- Needed: 2,000 a year, for an air gripper whose jaws it opens and shuts.
- It slides in two facing 20 mm cups of anodised aluminium. From the middle between them, their true bores start at 5.5 mm and their floors lie at 17 mm.
- A 4 × 18 mm hardened dowel crosses it on the axis. The dowel moves from 2.6 mm left of the middle to 3.1 mm right, where the piston itself must stop on the right floor.
- A jaw's fork, 8.8 mm wide and 8 mm thick, rises between the cups onto that dowel. It leans 7.5° either way and reaches 4.3 mm past the axis.
- Seals: two O-rings 16 × 2.
- A ring magnet 12 × 4 × 3 sits at the left end, for outside switches.
- Thrust up to 251 N at 8 bar, side load up to 60 N, 50 °C, greased once for a long run.

Acetal slides well on anodised aluminium, so the piston needs no separate guide rings for its side load. It is turned, with the outside and both seal grooves cut in one chucking.

The right floor at 17 mm and the dowel's end position at 3.1 mm fix the length: 2 × (17 − 3.1) = 27.8 mm. The diameter is 19.8 mm, because acetal grows more than the cups when warm. The grooves are 16.5 mm across, which squeezes the O-rings by about 12%. At 11.15 mm from the middle they stay at least 1.3 mm inside the true bores.

A pocket 8.8 mm wide and 14 mm long takes the leaning fork; its floor lies 5 mm past the axis. The dowel is 0.05 mm tight and bears 251 / (2 × 4 × 4.6) = 7 MPa. The magnet lies under a 0.6 mm lip that is staked over it. Turned to its final shape, this lip's 10.8 mm mouth would keep the 12 mm magnet out. So the mouth is turned straight at 12.2 mm, with a collar 0.8 mm thick and 0.5 mm high around it, which is hot-staked inward once the magnet is in. The lip takes π/4 × (12.2² − 10.8²) × 0.6 = 15 mm³ and the collar has π/4 × (13.8² − 12.2²) × 0.5 = 16 mm³; the rest goes into the gap round the magnet. The collar must be staked flush, since the left end comes within 17 − 13.9 − 2.6 = 0.5 mm of its floor. A recess in the other end lets air in behind a landed piston.

The part in FreeCAD (millimetres):

```python
"""Piston. Its axis is z; the pocket for the fork opens toward +x, and the magnet lies in the lower end."""

import FreeCAD as App
import Part
from FreeCAD import Vector
import math

CYLINDER_D = 20  # hard anodised, then polished to Ra 0.4
PISTON_L, PISTON_PLAY, PISTON_LEAD = 27.8, 0.2, 0.4  # anodising and warming to 60 C take half of the play
SEAL_X = 11.15
GROOVE_D, GROOVE_W = 16.5, 2.5
RECESS_D, RECESS_L = 12.2, 2  # lets the air in behind a piston that has landed
MAGNET_T = 3
STAKE_T = 0.6  # room over the magnet for the staked lip, whose mouth closes to 10.8
COLLAR_T, COLLAR_H = 0.8, 0.5  # as turned, round the open mouth; hot-staked inward and flush, it forms the lip
POCKET_L, POCKET_W, POCKET_R = 14, 8.8, 3.2
POCKET_FLOOR, POCKET_FLARE = -5, 8.5  # from the axis; the flare leads the fork in
DRIVE_PIN_D = 4
DRIVE_PIN_GRIP, DRIVE_PIN_MOUTH = 0.05, 5.2
MAGNET_X = STAKE_T - PISTON_L / 2


def pocket_outline(x, grow=0):
    """The pocket's rounded outline across the x axis, grown outward by grow."""
    y, z, r = POCKET_W / 2 + grow, POCKET_L / 2 + grow, POCKET_R + grow
    k = r * (1 - math.sqrt(0.5))
    edges = [
        Part.LineSegment(Vector(x, -y + r, -z), Vector(x, y - r, -z)),
        Part.Arc(Vector(x, y - r, -z), Vector(x, y - k, -z + k), Vector(x, y, -z + r)),
        Part.LineSegment(Vector(x, y, -z + r), Vector(x, y, z - r)),
        Part.Arc(Vector(x, y, z - r), Vector(x, y - k, z - k), Vector(x, y - r, z)),
        Part.LineSegment(Vector(x, y - r, z), Vector(x, -y + r, z)),
        Part.Arc(Vector(x, -y + r, z), Vector(x, -y + k, z - k), Vector(x, -y, z - r)),
        Part.LineSegment(Vector(x, -y, z - r), Vector(x, -y, -z + r)),
        Part.Arc(Vector(x, -y, -z + r), Vector(x, -y + k, -z + k), Vector(x, -y + r, -z)),
    ]
    return Part.Wire([e.toShape() for e in edges])


radius = (CYLINDER_D - PISTON_PLAY) / 2
end = PISTON_L / 2
groove_in, groove_out = SEAL_X - GROOVE_W / 2, SEAL_X + GROOVE_W / 2
section = [
    (0, MAGNET_X + MAGNET_T),
    (RECESS_D / 2, MAGNET_X + MAGNET_T),
    (RECESS_D / 2, -end - COLLAR_H),
    (RECESS_D / 2 + COLLAR_T, -end - COLLAR_H),
    (RECESS_D / 2 + COLLAR_T, -end),
    (radius - PISTON_LEAD, -end),
    (radius, -end + PISTON_LEAD),
    (radius, -groove_out),
    (GROOVE_D / 2, -groove_out),
    (GROOVE_D / 2, -groove_in),
    (radius, -groove_in),
    (radius, groove_in),
    (GROOVE_D / 2, groove_in),
    (GROOVE_D / 2, groove_out),
    (radius, groove_out),
    (radius, end - PISTON_LEAD),
    (radius - PISTON_LEAD, end),
    (RECESS_D / 2, end),
    (RECESS_D / 2, end - RECESS_L),
    (0, end - RECESS_L),
]
profile = Part.makePolygon([Vector(x, 0, z) for x, z in section + section[:1]])
piston = Part.Face(profile).revolve(Vector(0, 0, 0), Vector(0, 0, 1), 360)

pocket = Part.Face(pocket_outline(POCKET_FLOOR)).extrude(Vector(CYLINDER_D, 0, 0))
piston = piston.cut(pocket)

# the flare opens at 45 degrees
flare = CYLINDER_D / 2 - POCKET_FLARE
piston = piston.cut(Part.makeLoft([pocket_outline(POCKET_FLARE), pocket_outline(CYLINDER_D / 2, flare)], True, True))

# the drive pin's hole and its 90 degree countersink start just outside the piston, at the cylinder's wall
pin_start = Vector(0, -CYLINDER_D / 2, 0)
mouth = DRIVE_PIN_MOUTH / 2 + PISTON_PLAY / 2
piston = piston.cut(Part.makeCylinder((DRIVE_PIN_D - DRIVE_PIN_GRIP) / 2, CYLINDER_D, pin_start, Vector(0, 1, 0)))
piston = piston.cut(Part.makeCone(mouth, 0, mouth, pin_start, Vector(0, 1, 0)))

result = piston
Part.show(result)
```
